- Front or rear skin for the foot and column of a free-standing control console. The same part is used on both, turned round.
- Datum: the floor, under the console's middle.
- Floor plate: its edge is 148.5 mm from the middle, between 30 and 50 mm high.
- Above, the desk's sheets take over at a height of 950 mm, 88 mm from the middle.
- Two side plates stand with their inner faces 377 mm apart. They will be cut to follow this skin's profile.
- Two cables rise inside, near the middle.
- Load: the desk with its screen, and a push of about 50 N at desk height.
- It stands in a joinery, where it gets swept round and knocked by trolleys.
- 120 a year.

The foot must be deep so the console doesn't tip, and the desk wants a column 62 mm narrower on each side. One sheet can make both: straight up from the floor plate, in over a shoulder, and up to the desk.

I use 1.5 mm DC01, laser-cut to 377 mm width so it fits between the side plates. Its lower edge is at 40 mm, so it overlaps the floor plate by 10 mm for the weld. With the outside at 150 mm, the inside lies flat on the plate's edge.

The foot rises to 125 mm. There the sheet is folded inwards on the brake, and a rolled cove of 50 mm radius turns it upright again, at 88 mm from the middle. Dust can be wiped out of the cove more easily than out of a sharp corner.

The bends also stiffen the sheet across its width. Joined to the side plates, it makes a closed box, so 50 N at the desk hardly loads it.

The model, in CadQuery:

```python
"""Console wall."""

import math

import cadquery as cq

SHEET = 1.5  # covers and panels; bent at an inner radius of one thickness
CONSOLE_HALF = 190
PLINTH = 150
COLUMN = 88
CONSOLE_FOOT = 40
PLINTH_TOP = 125
SHOULDER = 150
NECK = 950
COVE_R = 50

SKIN_HALF = CONSOLE_HALF - SHEET

# both bends turn by the same angle, so the back's corners sit equally far below the front's
BEND = math.atan2(PLINTH - COLUMN, SHOULDER - PLINTH_TOP)
DROP = SHEET * math.tan(BEND / 2)

front = [(PLINTH, CONSOLE_FOOT), (PLINTH, PLINTH_TOP), (COLUMN, SHOULDER), (COLUMN, NECK)]
back = [
    (PLINTH - SHEET, CONSOLE_FOOT),
    (PLINTH - SHEET, PLINTH_TOP - DROP),
    (COLUMN - SHEET, SHOULDER - DROP),
    (COLUMN - SHEET, NECK),
]

profile = cq.Sketch().polygon(front + back[::-1] + front[:1])
for (y, z), r in [
    (front[1], 2 * SHEET),
    (front[2], COVE_R),
    (back[2], COVE_R + SHEET),
    (back[1], SHEET),
]:
    profile = profile.vertices(cq.selectors.NearestToPointSelector((y, z, 0))).fillet(r).reset()

result = (
    cq.Workplane("YZ")
    .workplane(offset=-SKIN_HALF)
    .placeSketch(profile)
    .extrude(2 * SKIN_HALF)
)
```
